Operators set how hard a vacuum gripper blows parts off, using a small screwdriver from outside the closed housing. Design the needle screw for it; we build 1,500 units a year.

Everything lies on one axis, measured outward from the valve seat, the edge of a 1.5 mm hole. A smooth 5.1 mm bore runs from about 1 mm to 11 mm and must be sealed with a 3.5 × 1 O-ring. The air leaves it through a 3.6 mm channel, which crosses it from about 1 to 5 mm; the screw must leave this free, and the O-ring must stay outward of it. An M7 × 0.75 thread follows from 14 to 33 mm. The housing's wall stands from about 52 to 56 mm and has a 3.6 mm hole. A 1 mm wire must not get in through that hole at any setting (IP40), and the screw must not come out through it. Supply air reaches 7 bar. The setting has to stay put on a moving robot arm, and about three turns from shut to fully open is right.

Fine control comes from a slender cone: 1 mm at the tip, 2 mm after 4 mm. One turn lifts it 0.75 mm and opens about 0.4 mm² at the seat.

The screw is turned from 303 stainless bar, 56 mm long, because it must reach from seat to outer wall. The needle is cut first, close to the collet, where the bar is stiffest.

An O-ring in a 3.55 mm groove seals the 5.1 mm bore with about a fifth of squeeze. Its friction and the fine thread keep the setting.

Outside the thread the screw stays 7 mm thick and ends in a shoulder, which meets the inside of the wall after about three turns, so it cannot be screwed out. Only a 2.8 mm spindle passes on into the hole. It stands in the hole at every setting and leaves 0.4 mm all round, too little for the wire. Its end has a sawn slot, 0.6 mm wide and 1 mm deep.

The part in build123d (millimetres):

```python
"""Throttle screw. Origin: the needle's tip."""

from build123d import *

EDGE = 0.3
THROTTLE_D = 7
NEEDLE_TIP_D, NEEDLE_D, NEEDLE_CONE_L, NEEDLE_L = 1, 2, 4, 8
LAND_D, THROTTLE_GROOVE_D, THROTTLE_GROOVE = 4.8, 3.55, (9, 10.4)
THROTTLE_THREAD, THROTTLE_SHOULDER, DRIVE_SLOT_W, DRIVE_SLOT_DEPTH = (17.5, 37), 51.65, 0.6, 1
SPINDLE_D, SPINDLE_L, SPINDLE_EDGE = 2.8, 4.6, 0.2  # the slotted end stands in the hole in the housing's wall at every setting (IP40)
THROTTLE_L = THROTTLE_SHOULDER + SPINDLE_L
DOWN = (Align.CENTER, Align.CENTER, Align.MAX)


def turned(profile, plane=Plane.XY):
    """A body of revolution about the plane's normal, from its outline as (radius, height)."""
    with BuildPart() as body:
        with BuildSketch(Plane(plane.origin, plane.x_dir, -plane.y_dir)):
            Polygon(*profile, align=None)
        revolve(axis=Axis(plane.origin, plane.z_dir))
    return body.part


def rod(steps, plane=Plane.XY):
    """A solid body of revolution through (diameter, height) steps."""
    return turned([(0, steps[0][1]), *[(d / 2, z) for d, z in steps if d], (0, steps[-1][1])], plane)


THROTTLE_OUTSIDE = [(NEEDLE_TIP_D, 0), (NEEDLE_D, NEEDLE_CONE_L), (NEEDLE_D, NEEDLE_L), (LAND_D - 0.4, NEEDLE_L), (LAND_D, NEEDLE_L + 0.2), (LAND_D, THROTTLE_THREAD[0]),
                    (THROTTLE_D, THROTTLE_THREAD[0] + 0.7), (THROTTLE_D, THROTTLE_SHOULDER - EDGE), (THROTTLE_D - 2 * EDGE, THROTTLE_SHOULDER),
                    (SPINDLE_D, THROTTLE_SHOULDER), (SPINDLE_D, THROTTLE_L - SPINDLE_EDGE), (SPINDLE_D - 2 * SPINDLE_EDGE, THROTTLE_L)]

with BuildPart() as screw:
    add(rod(THROTTLE_OUTSIDE))
    add(turned([(THROTTLE_GROOVE_D / 2, THROTTLE_GROOVE[0]), (LAND_D, THROTTLE_GROOVE[0]), (LAND_D, THROTTLE_GROOVE[1]), (THROTTLE_GROOVE_D / 2, THROTTLE_GROOVE[1])]), mode=Mode.SUBTRACT)
    with Locations((0, 0, THROTTLE_L)):
        Box(2 * THROTTLE_D, DRIVE_SLOT_W, DRIVE_SLOT_DEPTH, align=DOWN, mode=Mode.SUBTRACT)

result = screw.part
```
